- Keeps the lower roller of a lifting scissors from rising off its track if the table is knocked or catches on something.
- The roller's pin, 50 mm across, sticks out sideways from the arm. Its axis runs level, 62 above the steel floor that this part stands on, over 696 of travel. Separate stops end the travel.
- Room: between the arm's face and the side rail there are 45. A maintenance prop that swings down along the rail takes the outer 13 of them, which leaves 32.
- A collar on the pin stands 5 out from the arm's face and may lean on the part with up to 1 kN.
- The arm comes down from above with its pin already in place.
- Welded structure around it: allow for a bow of 1.5 and for plate tolerance of 0.9.
- Ten a year, indoors.

Since the arm is lowered in with its pin fitted, the slot has to be open at the top and closed afterwards. I make a long U from 20 mm S355 plate, and a separate bar bolts across it. Each end post is 30 wide and has an M10 thread, 18 deep, in its top edge.

The slot is 55.5 high once it is closed, which leaves 2.75 above and below the pin. Bow and plate tolerance use up to 2.4 of that, so the pin runs free and touches only when something lifts it. The slot is 756 long: 696 of travel, the pin's 50 and 5 at each end, so the guide never acts as the end stop.

Below the slot 34 of plate remains, welded to the floor. The part stands 8 from the arm, so the collar has 3 of air. One laser cut gives the whole outline.

The part in build123d (millimetres):

```python
"""Guide."""

from functools import cache
from math import cos, radians
from build123d import *

SIDES = (-1, 1)
ARM = 900
LOW, HIGH = 13, 54  # ends of travel
PIVOT_X = 915
PIN_D = 50
TRACK_ROLLER_D = 100
TRACK = (800, 100, 12)
GUIDE_T = 20
GUIDE_END = 30
GUIDE_SLOT = 55.5
PITCH = {3: 0.5, 4: 0.7, 5: 0.8, 6: 1, 8: 1.25, 10: 1.5, 12: 1.75, 16: 2}
DOWN = (Align.CENTER, Align.CENTER, Align.MAX)


def roller_x(angle):
    return PIVOT_X - 2 * ARM * cos(radians(angle))


LUG_H = TRACK_ROLLER_D / 2 + TRACK[2]


def tapped(d, depth, places):
    """Blind threads, drilled three pitches deeper."""
    with Locations(*places):
        Cylinder(d / 2, depth, align=DOWN, mode=Mode.SUBTRACT)
        Cylinder((d - PITCH[d]) / 2, depth + 3 * PITCH[d], align=DOWN, mode=Mode.SUBTRACT)


GUIDE_RUN = round(roller_x(HIGH) - roller_x(LOW)) + PIN_D + 10
GUIDE_SCREWS = [(s * (GUIDE_RUN + GUIDE_END) / 2, 0) for s in SIDES]


def guide_bar(base):
    """With its cap, the slot that keeps a roller's pin captive; the pin runs along y = 0, base above the foot."""
    with BuildPart() as guide:
        with BuildSketch():
            with Locations((0, -base)):
                Rectangle(GUIDE_RUN + 2 * GUIDE_END, base + GUIDE_SLOT / 2, align=(Align.CENTER, Align.MIN))
            with Locations((0, -GUIDE_SLOT / 2)):
                RectangleRounded(GUIDE_RUN, 2 * GUIDE_SLOT, 10, align=(Align.CENTER, Align.MIN), mode=Mode.SUBTRACT)
        extrude(amount=GUIDE_T / 2, both=True)
        tapped(10, 18, [Pos(x, GUIDE_SLOT / 2) * Rot(-90, 0, 0) for x, _ in GUIDE_SCREWS])
    return guide.part


@cache
def make_guide():
    return guide_bar(LUG_H)


result = make_guide()
```
